On a delivery robot's roof stands a camera that reads marks on the ceiling. It needs a white housing against knocks and curious fingers.

The camera body is 34 x 34 mm and 26 high, seated on the roof in the middle of the housing. Its round lens barrel, 17.4 mm across, reaches 44 mm above the roof and must see straight up. A Wi-Fi antenna, 30 x 10 x 1, is stuck to one side of the body, 20 mm up, and has to work through the housing.

The roof is 2 mm sheet. Three M3 x 8 screws come up through it on a 60 mm circle, 120 degrees apart. The robot lives indoors and is wiped with household cleaners. We need 300 a year.

Radio must get through, so metal is out. White acetal suits: it turns cleanly, holds a thread, stands household cleaners and needs no paint. At 300 a year, turning from bar avoids a mould.

The camera's body is 48 mm over its corners, so the bore is 52 mm, which also leaves room for the antenna. The outside is 68 mm. That makes the wall 8 mm thick and puts the 60 mm screw circle in its middle. Three M3 threads, 8 mm deep, are tapped into the wall from below. Through the 2 mm roof the screws engage 6 mm, two diameters.

The housing is 45 mm high with a 5 mm top. An 18 mm hole lets the lens barrel through with 0.3 mm all round, and the lens ends 1 mm below the top face, out of reach of a flat object. A 1 mm chamfer breaks the upper edge.

The model, in FreeCAD:

```python
"""Camera housing."""

import math
import FreeCAD as App
import Part
from FreeCAD import Vector

DOME_D = 68
DOME_H = 45
DOME_BORE = 52
DOME_TOP = 5
DOME_EYE = 18
DOME_PCD = 60
DOME_TAP = 8
DOME_BOLTS = [(DOME_PCD / 2 * math.cos(math.radians(a)), DOME_PCD / 2 * math.sin(math.radians(a))) for a in (90, 210, 330)]


def make_camera_housing():
    """Plastic, on the roof, round the camera that reads the ceiling."""
    housing = Part.makeCylinder(DOME_D / 2, DOME_H)
    top_edges = [e for e in housing.Edges if e.CenterOfMass.z > DOME_H - 0.1]
    housing = housing.makeChamfer(1, top_edges)
    housing = housing.cut(Part.makeCylinder(DOME_BORE / 2, DOME_H - DOME_TOP))
    housing = housing.cut(Part.makeCylinder(DOME_EYE / 2, DOME_H))
    for x, y in DOME_BOLTS:
        housing = housing.cut(Part.makeCylinder(1.5, DOME_TAP, Vector(x, y, 0)))
        housing = housing.cut(Part.makeCylinder(1.25, DOME_TAP + 2, Vector(x, y, 0)))
    return housing.removeSplitter()


result = make_camera_housing()
Part.show(result)
```
